A sealed transmitter box on a robot's arm is a rectangular aluminium sleeve, 134 mm long and open at both ends, closed by two 3 mm plates. One of these posts lies in each inside corner of the sleeve and ties the plates together; the plates are held by M4 × 10 screws with thread lock, driven from outside, and close on a film of liquid sealant. Beside the posts, a transmitter leaves 12 mm free from the sleeve's side wall. The box is shaken whenever the robot drives, and either plate may be taken off for service. With four to a box, the year's need is 120.

Square bar suits a corner. Its sides lie against two walls of the sleeve, so the post can't turn while a screw is driven, and no tool has to reach inside.

I use 10 mm 6061-T6 bar. It leaves 3 mm of metal round an M4 thread and stays 2 mm clear of the transmitter. The bar is 133.5 ± 0.2 mm long, 0.5 mm less than the sleeve; it is sawn, then drilled and tapped at both ends. It must not come out longer than the sleeve, or the plates would stop on the posts before they close on the sleeve. A post of the sleeve's own 134 mm leaves nothing for the saw's error: 0.2 mm over holds a plate 0.2 mm off its seat, and even at size the screws clamp the posts and not the sleeve. Mine stays at least 0.3 mm short, so that the screws pull the plates onto the sleeve.

The threads are 8 mm deep. A 10 mm screw through a 3 mm plate reaches 7 mm in, which is 1.75 diameters of thread in aluminium, and doesn't bottom. Where the short post stands back from a plate, a gap of up to 0.7 mm still leaves 6.3 mm, or 1.6 diameters.

The part in build123d (millimetres):

```python
"""Tie post."""

import math
from build123d import *

VIDEO_BOX = (150, 134, 100)
TIE = 10
TIE_L = VIDEO_BOX[1] - 0.5  # within 0.2; short of the sleeve, so that the plates close on it
PITCH = {3: 0.5, 4: 0.7, 5: 0.8, 6: 1, 8: 1.25, 10: 1.5, 12: 1.75, 16: 2}
SIDES, CUT = (-1, 1), Mode.SUBTRACT


def rounds(d, start, end, spots=((0, 0),), plane=Plane.XY, mode=Mode.ADD):
    """Cylinders from start to end along the plane's normal."""
    with BuildSketch(plane.offset(start)) as sketch:
        with Locations(*spots):
            Circle(d / 2)
    extrude(sketch.sketch, end - start, dir=plane.z_dir, mode=mode)


def holes(d, start, end, spots=((0, 0),), plane=Plane.XY):
    rounds(d, start, end, spots, plane, CUT)


def tapped(size, face, depth, spots=((0, 0),), plane=Plane.XY):
    """Blind threads from a face, drilled three pitches deeper; the depth has the sign of its way."""
    holes(size, face, face + depth, spots, plane)
    holes(round(size - PITCH[size], 1), face, face + depth + math.copysign(3 * PITCH[size], depth), spots, plane)


with BuildPart() as post:
    Box(TIE, TIE, TIE_L)
    for side in SIDES:
        tapped(4, side * TIE_L / 2, -side * 8)

result = post.part
```
